One half of a cover for a robot's turning frame, split on the arm's middle plane, is to keep cardboard dust and hands away from drives. Positions are from the slew axis, the middle plane and the floor. A motor reaches 318 mm from the middle plane. Bosses for M6 screws stand at x −400 and 350 mm below (229 mm out, 916 mm high), at the back (x −598, 200 out, 1,772 high) and in the nose (x 557, 112 out, 1,222 high). The arm needs up to 155 mm free beside the middle plane, above a line that rises outward from 1,250 to 1,271 mm in front and from 1,440 to 1,461 mm behind. The cell's fence keeps hands out of this open slot. A 424 mm drum enters from below, and an M16 lifting eye to DIN 580, with a 35 mm collar seated 1,912 mm high and a ring 63 mm across, comes through the top at x −290, 200 out. The motors need air; a 1 mm screen with 4 mm slots, glued in behind the vents, keeps fingers from the slew belt. Sixty a year.

A large, lightly loaded cover at 60 a year suits ABS sheet, formed over a one-sided mould and then routed. The wall is 3.5 mm.

The half is about 1,180 mm long and 1,035 mm high, and its flat side lies 335 mm from the middle plane. That leaves 13.5 mm beside the motor, and 12.5 mm where the vents' screen lies between. The rim walls have 3 degrees of draft for release. A bevel at 48 degrees to the direction of draw, rounded at 30 and 20 mm, leads to the flat side, so the sheet is not drawn into a sharp deep corner.

Routing opens the arm's slot, a notch of 222 mm radius that clears the drum by 10 mm, a 60 mm hole for the eye, and two vents of 310 × 34 mm. The eye's ring, not its collar, sets the size of its hole: the ring is about 52 mm wide where it passes the skin, and in a hole of 44 mm, ample for the collar, it would jam before the collar seats. At 60 mm it has about 4 mm on each side, and 15 mm of skin is left between the hole and the arm's slot. Four fixing holes of 7.6 mm give the M6 screws play for forming tolerance. The rim stops 3 mm short of the middle plane, which leaves a gap for a joining strip.

CAD program (CadQuery, mm):

```python
"""Far shell: the near half, mirrored. Its x runs backward, against the brief's; y is the height above the floor, and z the distance from the middle plane."""

import math
import cadquery as cq

FLOOR_T = 15
POST_H = 701
SKIM, PLATE = 0.5, 25  # every face that seats a bearing, a guide or the next weldment is ground by SKIM, after welding and stress relief
SEATED, PARALLEL = PLATE - SKIM, PLATE - 2 * SKIM  # ground on one face, and on both
TOP_T = 40 - SKIM
BASE_T = SEATED
RING_SEAT = 3
RING_H = 44.5
RING_STEP = 11.5
DRUM_D = 424
DRUM_H = 78.5
BASE_Z = FLOOR_T + POST_H + TOP_T
BASE_TOP = BASE_Z + BASE_T
DRUM_Z = BASE_TOP - RING_SEAT + RING_H + RING_STEP
TABLE_Z = DRUM_Z + DRUM_H + PARALLEL
TABLE_TOP = TABLE_Z + SEATED
COLUMN_X = -290
COLUMN_Y = 200
COLUMN_H = 780
CAP_T = 20 - SKIM
DECK_Z = TABLE_TOP + COLUMN_H + CAP_T
SHELL_BACK, SHELL_NOSE, SHELL_LOW = -612, 566, 900
SHELL = [(SHELL_BACK, SHELL_LOW, 112), (440, SHELL_LOW, 125), (SHELL_NOSE, 1135, 130), (SHELL_NOSE, 1340, 130),
         (228, 1720, 1500), (-215, 1940, 480), (SHELL_BACK, 1922, 150)]
SHELL_HALF, SHELL_RIM, SHELL_DRAFT, SHELL_BEVEL, SHELL_WALL, SHELL_SEAM = 335, 262, 3, 48, 3.5, 3
SLOT_HALF = 155  # room for the arm and the conduit clamped beside it
SLOT_FRONT, SLOT_BACK, SLOT_RAKE = 1250, 1440, 21  # the front end lies low enough for the arm at its lowest; both ends rise by the rake from the middle plane to the slot's side
NOTCH_R = DRUM_D / 2 + 10  # room for the drum
VENT_SIZE, VENT_R, VENTS = (310, 34), 4, [(50, 1109), (50, 1051)]
EYE_X = COLUMN_X
EYE_Y = COLUMN_Y
EYE_Z = 1912
EYE_HOLE = 60  # passes the eye's ring, which is about 52 wide at the skin
BOSS_L = 20
BOSS_XS = (-400, 350)
NOSE_STAY = (112, 1222)
CLEAR = {3: 3.4, 4: 4.5, 5: 5.5, 6: 6.6, 8: 9, 10: 11, 12: 13.5, 16: 17.5}


def polar(r, angle):
    return r * math.cos(math.radians(angle)), r * math.sin(math.radians(angle))


def outline(*corners):
    """A closed wire from corners (x, y, radius), counter-clockwise."""
    wire = cq.Wire.makePolygon([cq.Vector(x, y, 0) for x, y, _ in corners], close=True)
    for x, y, radius in corners:
        corner = min(wire.Vertices(), key=lambda v: (v.Center() - cq.Vector(x, y, 0)).Length)
        wire = wire.fillet2D(radius, [corner])
    return wire


TAPER, SHELL_SKIN = math.tan(math.radians(SHELL_DRAFT)), SHELL_WALL / math.cos(math.radians(SHELL_DRAFT))
BOSS_RISE = polar(BOSS_L, SHELL_DRAFT)[0]
BOSS_Y = (TABLE_Z - BOSS_RISE - SHELL_LOW - SHELL_SKIN) / TAPER
DECK_BACK = SHELL_BACK + SHELL_SKIN + COLUMN_Y * TAPER + BOSS_RISE
NOSE_X = SHELL_NOSE - SHELL_SKIN - NOSE_STAY[0] * TAPER


def shell_body(inset=0, start=0):
    """One half of the shell as a solid, `inset` under its skin, from `start` off the middle plane."""
    rim_inset, bevel = inset / math.cos(math.radians(SHELL_DRAFT)), math.radians(SHELL_BEVEL)
    knee = SHELL_RIM - (inset / math.cos(bevel) - rim_inset) / (math.tan(bevel) - TAPER)
    rim = outline(*SHELL).offset2D(-rim_inset - start * TAPER)[0]
    mouth = cq.Face.makeFromWires(rim).translate(cq.Vector(0, 0, start))
    return (
        cq.Workplane(obj=mouth)
        .extrude(knee - start, taper=SHELL_DRAFT)
        .faces(">Z")
        .extrude(SHELL_HALF - inset - knee, taper=SHELL_BEVEL)
        .edges()
        .filter(lambda e: abs(e.Center().z - knee) < 0.1)
        .fillet(30 - inset)
        .faces(">Z")
        .edges()
        .fillet(20 - inset)
    )


def make_near_shell():
    back, nose, top = SHELL_BACK - 20, SHELL_NOSE + 20, EYE_Z + 50
    piece = shell_body(0, SHELL_SEAM).cut(shell_body(SHELL_WALL))
    for end, reach in ((SLOT_BACK, back), (SLOT_FRONT, nose)):
        slot = [(end, 0), (top, 0), (top, SLOT_HALF), (end + SLOT_RAKE, SLOT_HALF)]
        piece = piece.cut(cq.Workplane("YZ").polyline(slot).close().extrude(reach))
    notch = cq.Workplane("XZ", origin=(0, SHELL_LOW, 0)).circle(NOTCH_R).extrude(30, both=True)
    vents = (
        cq.Workplane("XY", origin=(0, 0, SHELL_HALF - 10))
        .pushPoints(VENTS)
        .rect(*VENT_SIZE)
        .extrude(10)
        .edges("|Z")
        .fillet(VENT_R)
    )
    eye = cq.Workplane("XZ", origin=(EYE_X, top, EYE_Y)).circle(EYE_HOLE / 2).extrude(80)
    piece = piece.cut(notch).cut(vents).cut(eye)
    for place in boss_places():
        piece = piece.cut(cq.Workplane(place).circle((CLEAR[6] + 1) / 2).extrude(10, both=True))
    return piece


def boss_places():
    """Where the half lies on its bosses: two below, one behind and one in the nose."""
    c, t = polar(1, SHELL_DRAFT)
    walls = [*[((x, TABLE_Z - BOSS_RISE, BOSS_Y), (0, -1)) for x in BOSS_XS],
             ((DECK_BACK - BOSS_RISE, DECK_Z + SEATED / 2, COLUMN_Y), (-1, 0)),
             ((NOSE_X, NOSE_STAY[1], NOSE_STAY[0]), (1, 0))]
    return [cq.Plane(origin=point, xDir=(-x * t, -y * t, c), normal=(x * c, y * c, t)) for point, (x, y) in walls]


result = make_near_shell().mirror("YZ")
```
